The last motor of a robot's wrist sticks out of the back of its tilting housing, and this part encloses it against dust, oil mist and knocks. Take the motor's axis where it crosses the housing's joint face as datum, with y parallel to the tilt axis. The face is 144 mm in x and 128 in y, with 30 mm corners, and has M5 threads at x ±64, y ±22; a gasket 1.2 mm thick when fitted lies on it. The motor is an octagon, 96 mm across flats, and ends 39 mm beyond the face. The tilt axis lies 56 mm on the other side of the face. While swinging, everything must stay within 160 mm of that axis and between fork cheeks 176 mm apart. 1,500 are made a year.

This is a deep cap with thick places only where the screws are, which suits a sand casting. A356 keeps weight off the wrist. Its joint face is milled to seal on the gasket.

The outline follows the housing's face, and the cap stands 54 mm high. Inside it is 47 mm deep, which with the gasket leaves 47 + 1.2 − 39 = 9 mm behind the motor and about 5 mm at its sides. Even with square corners its far end would swing at 131 mm from the tilt axis, inside the 160 allowed.

The walls are 17 mm thick on the two screw sides and 8 mm on the others at the joint; the end is 7 mm. Pockets cast into the thick sides let the M5 heads sit on 5 mm of metal near the joint, so short screws do, and leave about 4 mm of wall to the inside. The inner and outer side faces have 3° of draft.

The model, in build123d:

```python
"""Motor 6 cover.

The joint face is at z = -56 and the closed end points down, to z = -110. The origin is on the tilt axis, leaving out the gasket's 1.2 mm.
"""

from dataclasses import dataclass
from math import acos, atan2, cos, degrees, hypot, radians, sin, tan
from build123d import *

UP, DOWN = Vector(0, 0, 1), Vector(0, 0, -1)
REAR = Vector(1, 0, 0)
FAR = Vector(0, 1, 0)
ORIGIN = Vector(0, 0, 0)
CLEARANCE = {3: 3.4, 4: 4.5, 5: 5.5, 6: 6.6, 8: 9, 10: 11, 12: 13.5, 16: 17.5, 20: 22, 24: 28}
STOCK = 3  # machining allowance on castings
DRAFT = 1.5
LEAD_IN = 0.8


def on(way, point=ORIGIN, turn=0):
    """The place at a point whose z points that way."""
    across = FAR if abs(way.X) > 0.99 else REAR - way * way.X
    return Location(Plane(Vector(point), x_dir=across, z_dir=way)) * Rot(0, 0, turn)


def spot(way, level, u, v):
    """A point at a level on the way's axis; u and v are the other two of x, y, z."""
    return Vector(level, u, v) if way.X else Vector(u, level, v) if way.Y else Vector(u, v, level)


def polar(radius, angle, about=(0, 0)):
    return about[0] + radius * cos(radians(angle)), about[1] + radius * sin(radians(angle))


@dataclass
class Holes:
    """Holes that open toward `way`. sink: diameter and height of a spot face or counterbore above the points."""

    name: str
    way: Vector
    points: list
    d: float
    depth: float
    kind: str = "drill"
    through: bool = True
    sink: tuple = None
    pitch: float = 0

    def places(self, lift=0):
        return [on(self.way, Vector(p) + self.way * lift) for p in self.points]

    @property
    def drill(self):
        return self.d - self.pitch - 0.3 * (self.kind == "ream")

    @property
    def run_out(self):
        """How much deeper than its tap or reamer a blind hole is drilled."""
        return 2 if self.kind == "ream" else 2 * self.pitch

    def voids(self):
        steps = [(self.d, -self.depth, self.depth)]
        if self.run_out and not self.through:
            steps.append((self.drill, -self.depth - self.run_out, self.run_out))
        if self.sink:
            steps.append((self.sink[0], 0, self.sink[1]))
        return [at * Pos(0, 0, z) * Solid.make_cylinder(d / 2, h) for at in self.places() for d, z, h in steps]

    def threads(self):
        return [thread(False, self.d, self.pitch, Vector(p), Vector(p) - self.way * self.depth) for p in self.points]


def thread(male, d, pitch, start, end):
    return {"male": male, "d": d, "pitch": pitch, "from": list(start), "to": list(end)}


def clear(name, way, points, size, depth, sink=None):
    return Holes(name, way, points, CLEARANCE[size], depth, sink=sink)


@dataclass
class Seat:
    """A round recess or facing: its floor's middle, diameter and height. hole: what is open before it is cut."""

    name: str
    way: Vector
    floor: tuple
    d: float
    height: float
    hole: float = 0
    fit: bool = False
    lead_in: float = LEAD_IN

    def voids(self):
        r, h = self.d / 2, self.height
        mouth = [(r, h - self.lead_in), (r + self.lead_in, h)] if self.fit else [(r, h)]
        return [spun(self.way, self.floor, [(0, 0), (r, 0), *mouth, (0, h)])]


@dataclass
class Flat:
    """A milled flat or keyseat: its floor's middle, length, width, height and corner radius."""

    name: str
    way: Vector
    floor: tuple
    length: float
    width: float
    height: float = STOCK + 1
    corner: float = 31.5

    def voids(self):
        with BuildPart() as void:
            with BuildSketch(Plane(on(self.way, self.floor))):
                short, long = sorted((self.length, self.width))
                if short > 2 * self.corner:
                    RectangleRounded(self.length, self.width, self.corner)
                else:
                    SlotOverall(long, short, rotation=90 * (self.width > self.length))
            extrude(amount=self.height)
        return [void.part]


def tangents(circles):
    """The angle of the outward normal of each straight that joins one circle to the next."""
    return [
        degrees(atan2(b[1] - a[1], b[0] - a[0]) - acos((a[2] - b[2]) / hypot(b[0] - a[0], b[1] - a[1])))
        for a, b in zip(circles, circles[1:] + circles[:1])
    ]


def belt(way, level, circles, inset=0):
    """The outline that runs anticlockwise round circles (u, v, radius); a negative radius makes a hollow."""
    circles = [(u, v, r - inset) for u, v, r in circles]
    normals, edges = tangents(circles), []
    for k, (here, there) in enumerate(zip(circles, circles[1:] + circles[:1])):
        sweep = (normals[k] - normals[k - 1]) % 360 - 360 * (here[2] < 0)
        arc = [spot(way, level, *polar(here[2], normals[k - 1] + sweep * f, here)) for f in (0, 0.5, 1)]
        edges += [Edge.make_three_point_arc(*arc), Edge.make_line(arc[2], spot(way, level, *polar(there[2], normals[k], there)))]
    return Wire(edges)


def square(length, width, radius, about=(0, 0)):
    u, v = length / 2 - radius, width / 2 - radius
    return [(about[0] + a * u, about[1] + b * v, radius) for a, b in ((1, 1), (-1, 1), (-1, -1), (1, -1))]


TILT_TAIL = -56
TILT_BODY, TAIL_ROOM = square(144, 128, 30), square(110, 112, 22)
TAIL_POINTS = [(x, y) for x in (-64, 64) for y in (-22, 22)]
TAIL_BOLTS = clear("cover screws", DOWN, [(*p, TILT_TAIL - 5) for p in TAIL_POINTS], 5, 5, (9.5, 2))
TAIL_CUTS = [Flat("joint face", UP, (0, 0, TILT_TAIL), 300, 140), TAIL_BOLTS]


def rounded(corners):
    """A face on XY through corners (x, y) or (x, y, radius)."""
    points, runs = [Vector(c[0], c[1]) for c in corners], []
    for k, corner in enumerate(corners):
        here, radius = points[k], corner[2] if len(corner) > 2 else 0
        back, ahead = (points[k - 1] - here).normalized(), (points[(k + 1) % len(points)] - here).normalized()
        if radius:
            half = radians(back.get_angle(ahead)) / 2
            crown = here + (back + ahead).normalized() * (radius / sin(half) - radius)
            runs.append([here + back * (radius / tan(half)), crown, here + ahead * (radius / tan(half))])
        else:
            runs.append([here])
    edges = []
    for run, following in zip(runs, runs[1:] + runs[:1]):
        if len(run) == 3:
            edges.append(Edge.make_three_point_arc(*run))
        if (following[0] - run[-1]).length > 1e-6:
            edges.append(Edge.make_line(run[-1], following[0]))
    return Face(Wire(edges))


def spun(way, point, corners):
    """Corners (radius, height, blend) revolved about the way through a point."""
    return on(way, point, 17) * Solid.revolve(Plane.XZ * rounded(corners), 360, Axis.Z)


def pad(way, level, circles, height, edge=0, inset=0, draft=DRAFT):
    """A belt outline drawn out along the way, with draft and a rounded top edge."""
    top = belt(way, level + height * sum(way), circles, inset + height * tan(radians(draft)))
    body = Solid.make_loft([belt(way, level, circles, inset), top], ruled=True)
    return body.fillet(edge, body.faces().sort_by(Axis(ORIGIN, way))[-1].edges()) if edge else body


def scallops(holes, outline, d):
    """Cast pockets for screw heads, open toward the outline."""
    pockets = []
    for at in holes.places(1.5):
        out = outline.closest_points(at.position)[0] - at.position
        out = (out - holes.way * out.dot(holes.way)).normalized()
        pockets.append(Plane(at.position, x_dir=out, z_dir=holes.way).location * pad(UP, 0, [(0, 0, d / 2), (30, 0, d / 2 + 6)], 70, draft=-DRAFT))
    return pockets


def cut(*shapes):
    add(list(shapes), mode=Mode.SUBTRACT)


def tail_cover_skin():
    with BuildPart() as skin:
        add(pad(DOWN, TILT_TAIL + STOCK, TILT_BODY, 54 + STOCK, 18, draft=3))
        cut(pad(DOWN, TILT_TAIL + STOCK, TAIL_ROOM, 47 + STOCK, 8, draft=3))
        cut(*scallops(TAIL_BOLTS, belt(DOWN, TILT_TAIL, TILT_BODY), 11))
    return skin.part


blank = tail_cover_skin()
cuts = TAIL_CUTS

with BuildPart() as piece:
    add(blank)
    for kind in (Flat, Seat, Holes):
        if voids := [void for feature in cuts if isinstance(feature, kind) for void in feature.voids()]:
            cut(*voids)

result = piece.part
```
